The body of a push-button basin tap leads water from a G1/2 connector to a valve cartridge and on to the outlet. From the middle of its foot, the parts below take up 1 mm of gasket, 26 mm of deck, 5 mm of washer, 9 mm of nut and at least 10 mm of connector; a 15 mm strainer cup sits in the inlet. The cartridge's axis leans 25° forward, with its flange 76.5 mm up it. Below that flange it needs a 25 mm sealing bore for 2.2 mm, an M24 x 1 thread to 10 mm, an outlet chamber between 11 and 25 mm, a 22 mm sealing bore at 28 mm, and free depth to 67 mm. The outlet, 90 mm or more forward, takes an M24 x 1 aerator, which reaches 4 mm in and needs a flat seat 6 mm in for its 22 mm sealing ring. It must bear 16 bar, 65 °C, daily descaler and 300 N down on the outlet; 20,000 are needed yearly.

Two chambers and a curved spout in one piece call for a casting. At 20,000 a year a gravity die pays, with one sand core for the whole waterway. The metal is CC754S brass, polished and plated with nickel and chrome against descaler.

The shank is cast on, which saves a joint. It is 52 mm long: the parts below need 41 mm, and 11 remain for the connector. Its bore is 13 mm, opened to 15 for the strainer.

A bridge 25 to 30 mm below the top face carries the 22 mm bore and parts inlet from outlet. Cast walls are 2.8 mm, so 16 bar gives 1.6 x 27.9 / (2 x 2.8) = 8 MPa in the widest chamber.

The spout is 19 mm across and swells to 26 in its bend, to hold the M24 thread; 0.8 to 1 mm of wall remains there. Taking a 75 mm lever, 300 N gives 300 x 75 / 507 = 44 MPa. A 3.5 mm blend eases the corner where spout meets column.

The model, in build123d:

```python
"""Body."""

from functools import cache
from math import radians, tan
from build123d import *

LEAN, COLUMN, FOOT_D, TOP_D = 25, 76.5, 33.5, 29.5
RISE, ROOT, RUN, DROP = 28, 27, 98.5, 13.5  # the spout: slope, start on the column's axis, and its mouth along and below it
SPOUT_D, NOSE_D, THROAT, BACK, BLEND = 19, 26, 8, 17, 3.5
STRAIGHTS, BENDS, SWELL = 10, 6, 0.8  # lofted sections along the spout's straight and through its bend; the share of the bend in which it swells
WALL, CORNER_R, FLOOR, COLLAR = 2.8, 1.5, 4, 11  # cast wall, inside corners, floor of the inlet chamber, threaded collar
BRIDGE_TOP, BRIDGE_LOW, WEB_STEP = -25, -30, 0.3  # the wall between inlet chamber and spout, below the top face
CORED_D, FEED_D, OUTLET_D, INNER_THROAT = 20, 13, 16, 4.5  # cored openings at cartridge, shank and mouth
ROOF = [0, 0, 1, 2.4, 0.8]  # how far the spout's passage rises and narrows under the blend, section by section
RIB_D, RIB_Z, RIB_T = 28, -5, 3.5  # the rib in the mouth on which the aerator's seat is cut
SEAL_BORE, SEAL_DEPTH, LAND_BORE = 25, 3, 22
FINE = 1  # pitch of all the large metric threads
CARTRIDGE_THREAD = 24
AERATOR_THREAD, MOUTH_TAP, MOUTH_DEPTH = 24, 4.5, 6  # M24 x 1 outlet to EN 246
G_HALF = 20.955
G_LEAD = 1.3
BORE_LEAD, LEAD_ANGLE = 0.6, 30  # lead-ins of the two sealing bores
SHANK_L = 52
STRAINER_D = 15
STRAINER_Z = 8
TOP = Rot(0, LEAN, 0) * Pos(0, 0, COLUMN)  # the body's top face; z runs up the valve
SPOUT = Rot(0, LEAN, 0) * Pos(0, 0, ROOT) * Rot(0, 90 - RISE - LEAN, 0)  # z runs along the spout, x below it
MOUTH = SPOUT * Pos(DROP, 0, RUN) * Rot(0, 90, 0)  # the spout's end face; z runs with the jet


def section(*outlines):
    """Half section of a round piece, from (diameter, height) corners."""
    with BuildSketch(Plane.XZ) as half:
        Polygon(*[(d / 2, z) for outline in outlines for d, z in outline], align=None)
    return half.sketch


def column(wall, high, low=-COLUMN - FOOT_D / 2):
    """The tapering column, less a wall, between two heights below its top face."""
    def across(z):
        return TOP_D - 2 * wall - (FOOT_D - TOP_D) * z / COLUMN
    with BuildPart() as cone:
        revolve(section([(0, low), (across(low), low), (across(high), high), (0, high)]), Axis.Z)
    return TOP * Rot(0, 0, 180) * cone.part


def spout(straight_d, mouth_d, throat, roof=()):
    """A tube that runs up the spout and swells through its bend."""
    r, back = straight_d / 2, BACK - (NOSE_D - mouth_d) / 2
    low, high = RUN - mouth_d / 2 - throat, RUN + mouth_d / 2 - back
    lifts = [*roof, *[0] * (STRAIGHTS - len(roof))]
    rows = [((r, low * k / STRAIGHTS), (-r - lift, high * k / STRAIGHTS), straight_d - lift) for k, lift in enumerate(lifts)]
    for t in (k / BENDS for k in range(BENDS + 1)):
        down, along, grown = t * t, t * (2 - t), min(t / SWELL, 1)
        rows.append(((r + (DROP - r) * down, low + throat * along), (-r + (DROP + r) * down, high + back * along),
                     straight_d + (mouth_d - straight_d) * grown * grown * (3 - 2 * grown)))
    with BuildPart() as tube:
        for under, over, width in rows:
            under, over = ((SPOUT * Pos(x, 0, z)).position for x, z in (under, over))
            across = under - over
            with BuildSketch(Plane((under + over) / 2, across, across.cross(Axis.Y.direction))):
                Circle(width / 2)
                scale(by=(across.length / width, 1, 1))
        loft()
    return tube.part


@cache
def body_outside():
    """Column and spout as one solid shape, blended where they meet."""
    with BuildPart() as shape:
        add(column(0, 0))
        split(bisect_by=Plane.XY)
        add(spout(SPOUT_D, NOSE_D, THROAT))
        cone = shape.faces().filter_by(GeomType.CONE)[0]
        fillet([edge for hole in cone.inner_wires() for edge in hole.edges()], BLEND)
    return shape.part


def parted(shape, z, side):
    """What lies on one side of the bridge, with its corners rounded."""
    part = shape.split(Plane(TOP).offset(z), side)
    return part.fillet(CORNER_R, part.faces().filter_by(GeomType.PLANE).filter_by_position(Axis.X, 0, RUN / 2).edges())


@cache
def waterway():
    """The cored room: shank, inlet chamber, outlet gallery and spout passage, with the bridge between them."""
    chambers = column(WALL, -COLLAR).split(Plane.XY.offset(FLOOR))
    passage = spout(SPOUT_D - 2 * WALL, NOSE_D - 2 * WALL, INNER_THROAT, ROOF)
    root = SPOUT * Rot(0, 0, 180) * Solid.make_cylinder(SPOUT_D / 2 - WALL, RUN / 2)
    with BuildPart() as room:
        with BuildSketch(Plane(TOP)):
            Circle(CORED_D / 2)
        extrude(amount=BRIDGE_LOW - WALL)
        add(parted(chambers, BRIDGE_TOP, Keep.TOP))
        add(parted(chambers, BRIDGE_LOW, Keep.BOTTOM))
        with BuildSketch(Plane.XY.offset(-SHANK_L)):
            Circle(FEED_D / 2)
        extrude(amount=SHANK_L + FLOOR + 1)
        add(parted(passage, BRIDGE_TOP + WEB_STEP, Keep.TOP))
        with BuildSketch(Plane(MOUTH).offset(RIB_Z)):
            Circle(RIB_D / 2)
            Circle(OUTLET_D / 2, mode=Mode.SUBTRACT)
        extrude(amount=-RIB_T, mode=Mode.SUBTRACT)
        add(parted(root, BRIDGE_LOW - WEB_STEP, Keep.BOTTOM))
    return room.part


LEAD_OUT = 2 * BORE_LEAD * tan(radians(LEAD_ANGLE))
CARTRIDGE_SEAT = [(SEAL_BORE + LEAD_OUT, 0), (SEAL_BORE, -BORE_LEAD), (SEAL_BORE, -SEAL_DEPTH),
                  (CARTRIDGE_THREAD, -SEAL_DEPTH), (CARTRIDGE_THREAD, -COLLAR - 1), (LAND_BORE + LEAD_OUT, -COLLAR - 1),
                  (LAND_BORE + LEAD_OUT, BRIDGE_TOP), (LAND_BORE, BRIDGE_TOP - BORE_LEAD), (LAND_BORE, BRIDGE_LOW - WALL)]
SHANK = [(G_HALF - 2 * G_LEAD, -SHANK_L), (G_HALF, G_LEAD - SHANK_L), (G_HALF, 0)]
MOUTH_PILOT = AERATOR_THREAD - FINE

with BuildPart() as body:
    add(body_outside())
    revolve(section([(0, -SHANK_L)], SHANK, [(0, 0)]), Axis.Z)  # cast on, with a flat end for the connector's washer
    for d, depth in ((MOUTH_PILOT, MOUTH_DEPTH), (AERATOR_THREAD, MOUTH_TAP)):
        with Locations(MOUTH):
            Cylinder(d / 2, 2 * depth, mode=Mode.SUBTRACT)
    add(waterway(), mode=Mode.SUBTRACT)
    revolve(TOP * section([(0, 0)], CARTRIDGE_SEAT, [(0, BRIDGE_LOW - WALL)]), Axis(TOP), mode=Mode.SUBTRACT)
    with BuildSketch(Plane.XY.offset(-SHANK_L)):
        Circle(STRAINER_D / 2)
    extrude(amount=STRAINER_Z, mode=Mode.SUBTRACT)

result = body.part
```
